We need the tie that joins the left and right landing gear through the body of a 15.5 kg washing drone. Two are fitted, one 40 mm above the other, so 200 a year.

Take the middle of the tie as datum. The body's side plates have their inner faces 73.5 mm to each side. An M6 screw comes through each plate on the tie's centreline and reaches 9.5 mm past that inner face. The lower tie also carries a 2 mm deck against its underside, held by M3 screws 45 mm either side of the middle, which reach 6 mm in. The upper one only supports a battery tray on its flat top. One part number for both, please.

A hard landing pulls the lower tie with about 8 kN and presses the upper one about as much. It's inside the body, but damp air gets in.

This is a tension member with a thread in each end, so I saw it from square 6061-T6 bar, 147 mm long to fill the space between the plates. Square stock gives the deck and the tray their flat seats without milling.

The M6 threads settle the section. In a 10 × 10 bar the metal left round a 6 mm hole is 100 - 28 = 72 mm², and 8 kN loads that to about 110 MPa, well under the alloy's yield of some 275. An 8 mm bar would keep only 36 mm² and see 220 MPa, with 1 mm of wall beside the thread.

The end threads are 12 mm deep, so a screw that reaches 9.5 mm never bottoms, and the drill goes three pitches further for the tap. The two M3 holes at ±45 mm run right through. The bar can then go in either way up, and the upper one simply leaves them empty.

CAD program (build123d, mm):

```python
"""Leg bar."""

from build123d import *

HALF_W = 75  # outer faces of the side plates
PLATE_T = 1.5
INNER = HALF_W - PLATE_T
BAR, BAR_HOLE_Y, BAR_THREAD = 8, 45, 12
LEG_BAR, LEG_SCREW = 10, 6  # two stouter bars and their M6 screws tie the leg brackets together
PITCH = {3: 0.5, 4: 0.7, 5: 0.8, 6: 1}
UP = (0, 0, 1)
BELOW = (Align.CENTER, Align.CENTER, Align.MAX)


def at(point, way=UP):
    """A place whose z axis points along way."""
    return Plane(Vector(point), z_dir=Vector(way)).location


def bore(d, depth, places):
    with Locations(*places):
        Cylinder(d / 2, depth, align=BELOW, mode=Mode.SUBTRACT)


def drilled(d, depth, places):
    """Blind holes that end in a 118 degree point."""
    bore(d, depth, places)
    with Locations(*[p * Pos(0, 0, -depth) for p in places]):
        Cone(0, d / 2, 0.3 * d, align=BELOW, mode=Mode.SUBTRACT)


def tapped(m, depth, places):
    """Blind threads, drilled three pitches deeper."""
    drilled(m - PITCH[m], depth + 3 * PITCH[m], places)
    bore(m, depth, places)


def bar_holes(size=BAR):
    """The threads in a cross bar's ends, and those for a deck."""
    return [at((0, s * INNER, 0), (0, s, 0)) for s in (-1, 1)], [at((0, s * BAR_HOLE_Y, size / 2)) for s in (-1, 1)]


size = LEG_BAR
m = LEG_SCREW

ends, deck = bar_holes(size)
with BuildPart() as bar:
    Box(size, 2 * INNER, size)
    tapped(m, BAR_THREAD, ends)
    bore(3, size, deck)

result = bar.part
```
